- Holds a pipette's lead screw, motor and guide tube in line. 10,000 a year.
- Datum: screw axis, bearing's lower face; z up, y rearward.
- Bearing: 10 diameter, z 0 to 4, inserted from below; thrust 32 N up.
- Guide tube: 14 diameter, top at z 0, closes the bearing in; radial screw holes along x at z -2.8.
- Gear: 16.3 diameter, z 5.7 to 8.2. Disc and clip above it, to z 12.4.
- Motor plate: underside z 12.5; screws at x ±8.5, y 6.2; locating hole 1.53 at x -9.3, y 2.9, and a slot 1.53 wide, running along x, at x 9.3, y 2.9.
- Circuit board: back at y -8.4, screws at x ±7.5, z -1.8. Its sensor looks at the tube below z -4.8, 7 wide.
- Handle: clamps between y 2.5 and 4.5 at x ±9.1, z -8.5; grooves from z -0.1 to 1.6 beyond x ±10.2; rear wall's inner face at x ±10.8 where y is 7 and z 0.

Screw, gear and motor positions all depend on this piece, so it is one stiff moulding in PBT with 30% glass, not an assembly.

A 1.5 mm deck fits the handle's grooves. Its rear corners, at y 7, stop at x ±10.5, which leaves 0.3 mm to the handle's rear wall; at x ±10.9 they would run about 0.1 mm into it. Under it a barrel takes the guide tube with 0.1 mm a side. Above the tube, six ribs form a 9.9 mm seat that crushes on to the 10 mm bearing, which spares a tight bore tolerance. A shoulder over the bearing takes the upward thrust.

Two posts rise to z 12.5 for the motor plate and pass the gear with about 0.4 mm. Beside them stand ribs with 1.5 mm pins that place the plate, since screws in clearance holes would not.

Blocks under the deck take the board's screws and the tube's screw heads. Two ears, 2 mm thick, hang down to the handle's clamps. A notch in the barrel gives the sensor its view. The core pulls along z; side pins form the cross holes, except the tube's screw holes, which are drilled.

CAD program (CadQuery, mm):

```python
"""Chassis."""

from math import radians, tan
import cadquery as cq

DRAFT = 0.6
SIDES = (-1, 1)
HANDLE_Z = 214
CHASSIS_Z = 249.5
TUBE_D = 14
BEARING_D, BEARING_W, CRUSH, DECK = 10, 4, 0.05, 1.5  # bearing 623, on six crush ribs
TUBE_SCREW_X, TUBE_SCREW_Z = 9.6, -2.8  # seats of the screws that draw the tube's two legs into the chassis
POST_X, POST_Y, POST_H, PLATE_T = 8.5, 6.2, 12.5, 1
DOWEL_X, DOWEL_Y, DOWEL_D = 9.3, 2.9, 1.5  # two moulded pins place the motor plate, one in a hole and one in a slot
SHELL_SCREWS, LUG_Y = [(9.1, 27), (10, 91.5)], (2.5, 4.5)  # x and height over the handle's lower end, which is at HANDLE_Z; faces of the clamped lugs
PILOT = 1.35
CLEAR = 1.9
BOARD_Y = -8.4
BOARD_SCREW = (7.5, 33.7)  # x and height over the handle's lower end


def lean(length):
    return length * tan(radians(DRAFT))


def level(z):
    return cq.Workplane("XY", origin=(0, 0, z))


def upright(y):
    """The plane at y, seen from the front: x to the right, z up."""
    return cq.Workplane("XZ", origin=(0, y, 0))


def mirrored(half):
    return half + [(-x, y) for x, y in half[::-1]]


DOWELS = [(s * DOWEL_X, DOWEL_Y) for s in SIDES]

r, seat, posts, drop = TUBE_D / 2 + 0.1, BEARING_D / 2 + 0.05, [(s * POST_X, POST_Y) for s in SIDES], HANDLE_Z - CHASSIS_Z

# deck, with the tube's barrel below and the bearing's boss above
chassis = (
    level(0)
    .polyline(mirrored([(9.3, BOARD_Y), (11.2, -3.5), (11.2, 2.5), (10.5, 7), (9.4, -BOARD_Y)]))  # at y 7 it clears the handle's rear wall
    .close()
    .extrude(DECK)
)
chassis = chassis.union(level(0).circle((-2 * BOARD_Y - 0.2) / 2).extrude(-6, taper=DRAFT))
chassis = chassis.union(level(DECK).circle(13 / 2).extrude(BEARING_W + 1.2 - DECK, taper=DRAFT))

# posts and dowels of the motor plate
chassis = chassis.union(level(DECK).pushPoints(posts).circle(4 / 2).extrude(POST_H - DECK, taper=DRAFT))
chassis = chassis.union(
    level(DECK).pushPoints([(x, y + 0.9) for x, y in DOWELS]).rect(2, 3.8).extrude(POST_H - DECK, taper=DRAFT)
)
chassis = chassis.union(level(POST_H).pushPoints(DOWELS).circle(DOWEL_D / 2).extrude(PLATE_T + 0.2))

# seats of the tube's and the board's screws
chassis = chassis.union(
    level(0)
    .pushPoints([(s * (TUBE_SCREW_X - 1.4), 0.4) for s in SIDES])
    .rect(2.8 + 2 * lean(-TUBE_SCREW_Z), 5)
    .extrude(-5, taper=DRAFT)
)
chassis = chassis.union(
    level(0)
    .pushPoints([(s * BOARD_SCREW[0], BOARD_Y + 2.7) for s in SIDES])
    .rect(3.4, 5.4)
    .extrude(-3.6, taper=DRAFT)
)

# two lugs that hang from the deck and are clamped between the shells' bosses
lug_x, lug_hole = SHELL_SCREWS[0][0], SHELL_SCREWS[0][1] + drop
inner, outer = 6.9, 10.8
chassis = chassis.union(
    level(0)
    .pushPoints([(s * (inner + outer) / 2, sum(LUG_Y) / 2) for s in SIDES])
    .rect(outer - inner, LUG_Y[1] - LUG_Y[0] + 2 * lean(-lug_hole))
    .extrude(-10.5, taper=DRAFT)
)
chassis = chassis.cut(
    upright(LUG_Y[1] + 1).pushPoints([(s * lug_x, lug_hole) for s in SIDES]).circle(CLEAR / 2).extrude(4)
)

# bore for the tube and the bearing, with the crush ribs
chassis = chassis.cut(
    upright(0)
    .polyline([(0, -6), (r + lean(6), -6), (r, 0), (seat, 0), (seat, BEARING_W), (4.3, BEARING_W), (4.3, 6), (0, 6)])
    .close()
    .revolve(360, (0, 0, 0), (0, 1, 0))
)
chassis = chassis.union(
    level(1).polarArray(BEARING_D / 2 - CRUSH + 0.5, 0, 360, 6).rect(1, 0.6).extrude(BEARING_W - 1)
)
chassis = chassis.cut(level(-6).center(0, -r).rect(7, 4).extrude(1.2, taper=DRAFT))  # clears the upper position sensor

# screw holes
chassis = chassis.cut(level(POST_H).pushPoints(posts).circle(PILOT / 2).extrude(-4.8))
chassis = chassis.cut(
    upright(BOARD_Y)
    .pushPoints([(s * BOARD_SCREW[0], BOARD_SCREW[1] + drop) for s in SIDES])
    .circle(PILOT / 2)
    .extrude(-4.6)
)
chassis = chassis.cut(
    cq.Workplane("YZ", origin=(-TUBE_D, 0, 0)).center(0, TUBE_SCREW_Z).circle(CLEAR / 2).extrude(2 * TUBE_D)
)

result = chassis
```
